This is the bottom of a small toy car that pupils build, 20,000 a year, and everything else stands on it. Measured from the middle of its front edge, the axles cross at 15 and 105 mm, each on two brackets held by pairs of 2.3 mm tapping screws at 16 to either side and 2.5 before and behind the axle; a side push pulls each screw with 26 N. Eight posts stand 12 to either side at 6.5, 53.5, 66.5 and 113.5, and their 2.3 mm screws pass freely from below. Two upright Ø2 steel shafts, on the middle line at 6.5 and 49.5, end 1.3 below the top face and press down with 60 N during assembly. A lower plate, 1.5 thick, lies on the front 60 mm, under the front brackets and the front four posts, and is the lower bearing of both shafts. Moving pulleys leave 46 mm of width, and pupils should be able to screw on their own parts.

The plate has to take many screws and carry two shaft ends, so I mould it in ABS, with every hole and both blind seats made in one shot. It measures 120 × 37 × 2.5; that thickness gives a 2.3 mm screw about its own diameter of thread.

Ø1.8 pilot holes run all round at a pitch of 5 or 6. The brackets use eight of them. Those left in the rear half are for pupils, save six beside the posts, whose 8 mm feet partly cover them; the lower plate covers the others. Slots 3 wide and 50 long, at a pitch of 6, save mass, and the outer ones let the post screws through.

The middle slot of the front half would run under both shafts. There it is only 37 long, so solid plate reaches 3 mm from each shaft's middle. The seats are Ø2.6, loose around the shaft so that they carry its end without acting as a bearing, and 1.2 of floor remains below them.

The model, in build123d:

```python
"""Base plate."""

from build123d import *

DRAFT = 1
END_PLAY = 0.2  # each way, set with a slip of card
UPRIGHT_L = 56
SEAT_D, SEAT_LAND = 2.6, 3  # blind seats in the base carry the upright shafts, and the solid plate reaches this far from their middles
TYRE_D = 63
PILOT_D = 1.8
PLATE_W, BAY, GREEN_T, CORNER_R = 37, 60, 2.5, 0.5
HOLE_PITCH, HOLE_ROW = 5, 16
SLOTS, SLOT_PITCH, SLOT_W, SLOT_L = 5, 6, 3, 50
SCALLOP_DEPTH = 0.6
FRONT_Y = -15  # the plate's front edge, measured from the front axle; the plate itself is drawn from that edge, with the rear toward +y
ORANGE_T = 1.5
LONG_POST_L = 35
AXLE_HEIGHT = 6.5
MODULE = 0.5
GEAR_TEETH = 24
WORM_D = 6
WORM_CENTRES = (WORM_D - 2 * MODULE + GEAR_TEETH * MODULE) / 2
PULLEY_L = 5.5
CONE_CENTRES = 43
AXLE_Z = TYRE_D / 2
FLOOR_Z = AXLE_Z - AXLE_HEIGHT  # top of the lower plate
BASE_TOP = FLOOR_Z - ORANGE_T
ROOF_Z = FLOOR_Z + LONG_POST_L  # underside of the top plate
CONE_Z = ROOF_Z + ORANGE_T + END_PLAY
UPRIGHT_Z = CONE_Z + 3 * PULLEY_L - UPRIGHT_L  # the foot stands in its seat, and the top pulley is pressed down until it is flush
WORM_SHAFT_Y = -WORM_CENTRES
PULLEY_SHAFT_Y = WORM_SHAFT_Y + CONE_CENTRES
UPRIGHTS = [(0, WORM_SHAFT_Y), (0, PULLEY_SHAFT_Y)]
SEATS = [(x, y - FRONT_Y) for x, y in UPRIGHTS]  # from the front end of the base
bays = 2
seats = SEATS

length = bays * BAY
count = round(length / HOLE_PITCH)
with BuildPart() as plate:
    with BuildSketch(Plane.XY.offset(GREEN_T)):
        with Locations((0, length / 2)):
            RectangleRounded(PLATE_W, length, CORNER_R)
            with GridLocations(SLOT_PITCH, BAY, SLOTS, bays):
                RectangleRounded(SLOT_W, SLOT_L, CORNER_R, mode=Mode.SUBTRACT)
        if seats:
            with Locations((0, BAY / 2)):
                Rectangle(SLOT_PITCH, BAY - HOLE_PITCH)
            with Locations((0, sum(y for _, y in seats) / 2)):
                RectangleRounded(SLOT_W, CONE_CENTRES - 2 * SEAT_LAND, CORNER_R, mode=Mode.SUBTRACT)
    extrude(amount=-GREEN_T, taper=DRAFT)
    with BuildSketch():
        with Locations((0, length / 2)):
            with GridLocations(2 * HOLE_ROW, HOLE_PITCH, 2, count):
                Circle(PILOT_D / 2)
            with GridLocations(SLOT_PITCH, length - HOLE_PITCH, SLOTS, 2):
                Circle(PILOT_D / 2)
        with Locations((-PLATE_W / 2 - PILOT_D / 2 + SCALLOP_DEPTH, length / 2)):
            with GridLocations(0, HOLE_PITCH, 1, count):
                Circle(PILOT_D / 2)
    extrude(amount=GREEN_T, mode=Mode.SUBTRACT)
    if seats:
        with BuildSketch(Plane.XY.offset(GREEN_T)), Locations(*seats):
            Circle(SEAT_D / 2)
        extrude(amount=UPRIGHT_Z - BASE_TOP, taper=DRAFT, mode=Mode.SUBTRACT)

result = plate.part
```
